In a servo motor's stator, coils are needle wound on the teeth of a steel core. Something must keep the wire off the iron in each slot.

- Core: 26 mm long, twelve teeth 11 mm wide. Each slot runs from 41 to 53 mm from the axis, measured along the tooth, with 0.4 mm corner radii and a 2.6 mm opening to the bore.
- The needle needs 1.8 mm of that opening with this part in place.
- A plastic insulator sits on each end of the core before winding. It has a cheek on every tooth, 19.2 mm wide, from 39.8 to 41 mm from the axis. Neighbouring cheeks are 2.06 mm apart at the bore side, and the needle passes between them too.
- Two coils share a slot, 2.1 mm apart when wound. No wire may face the opening bare.
- At each end the coils turn over 3.5 mm above the core.
- Creepage from wire to iron: 2.5 mm at least.
- 200 V class supply, winding up to 155 °C, varnished afterwards.
- 240,000 a year.

Every tenth of thickness here costs copper, and any seam is a path for a flashover. One unbroken strip of class F polyester laminate, 0.25 mm thick, therefore lines the whole slot. It is cut on a steel-rule die and creased hot over a form.

Seven creases follow the slot's corners. The laminate lies 0.03 mm off the iron so that it pushes in.

It is 31.6 mm long and stands 2.8 mm out of both ends of the core. That gives the creepage, and still ends below the 3.5 mm at which the coils turn over.

The two edges do two jobs. During winding they lie along the sides of the opening, guard the wire from the iron's edges and leave 2.0 mm for the needle within the core. Afterwards they are folded in and run 4 mm outward between the two coils, so that no wire faces the opening. Varnish then fixes them.

Beyond the core the edges stand between the insulators' cheeks. At 2.06 mm apart, these leave the needle 2.06 - 2 x 0.25 = 1.56 mm, 0.24 mm too little. Edges cut back there would cost the creepage, so the insulator's designer is asked to narrow the cheeks from 19.2 mm at the coil to 18.5 mm at the bore side. They are then at least 2.6 mm apart, like the iron, and the needle has its 2.0 mm all the way. The liner itself needs no change for this.

The part in CadQuery (millimetres):

```python
"""Slot liner."""

import math
import cadquery as cq

SHEET = 0.5
SHEETS = 52
STACK = SHEET * SHEETS
TEETH = 12
TOOTH_W = 11
TOOTH_SHOE = 41  # from the axis to the back of the shoe
TOOTH_YOKE = 53  # and to the yoke
LINER = 0.25  # class F polyester laminate, one piece round each slot
LINER_PLAY = 0.03
LINER_R = 0.25
LINER_END = 2.8  # it stands out of both ends of the core: the least creepage from winding to iron
LINER_FLAP = 4  # its edges lie in the slot opening during winding, and are then folded in over the coils
COIL_GAP = 2.2  # between neighbours, taken square to the teeth: 2.1 straight across the slot


def lean(length, draft):
    return abs(length) * math.tan(math.radians(draft))


def outline(points):
    """A closed sketch through (u, v) or (u, v, corner radius)."""
    corners = [p[:2] for p in points]
    sketch = cq.Sketch().polygon([*corners, corners[0]])
    for u, v, radius in (p for p in points if len(p) == 3):
        sketch.reset().vertices(cq.selectors.NearestToPointSelector((u, v, 0))).fillet(radius)
    return sketch.reset()


HALF_SLOT = 180 / TEETH


def on_tooth(u, v):
    """From along and across a tooth to the frame of the slot beside it."""
    c, s = math.cos(math.radians(HALF_SLOT)), math.sin(math.radians(HALF_SLOT))
    return u * c + v * s, v * c - u * s


def along_slot(u, y):
    """Where a face of the slot, u from the axis and square to its tooth, lies y off the slot's middle."""
    return u / math.cos(math.radians(HALF_SLOT)) - lean(y, HALF_SLOT), -y


def both_sides(side, middle):
    return [*side, middle, *[(p[0], -p[1], *p[2:]) for p in side[::-1]]]


LINER_L = STACK + 2 * LINER_END


def liner_line(depth):
    """From flap to flap round the slot, at a depth into the liner from its outer face."""
    off, radius = LINER_PLAY + depth, LINER_R + LINER - depth
    lane = COIL_GAP / 2 * math.cos(math.radians(HALF_SLOT)) - LINER_PLAY - LINER + depth
    corners = (
        along_slot(TOOTH_SHOE + off, lane),
        on_tooth(TOOTH_SHOE + off, TOOTH_W / 2 + off),
        on_tooth(TOOTH_YOKE - off, TOOTH_W / 2 + off),
    )
    return both_sides(
        [(along_slot(TOOTH_SHOE, 0)[0] + LINER_FLAP, -lane), *[(*p, radius) for p in corners]],
        (*along_slot(TOOTH_YOKE - off, 0), radius),
    )


liner = (
    cq.Workplane("XY")
    .placeSketch(outline([*liner_line(0), *liner_line(LINER)[::-1]]))
    .extrude(LINER_L)
)

result = liner
```
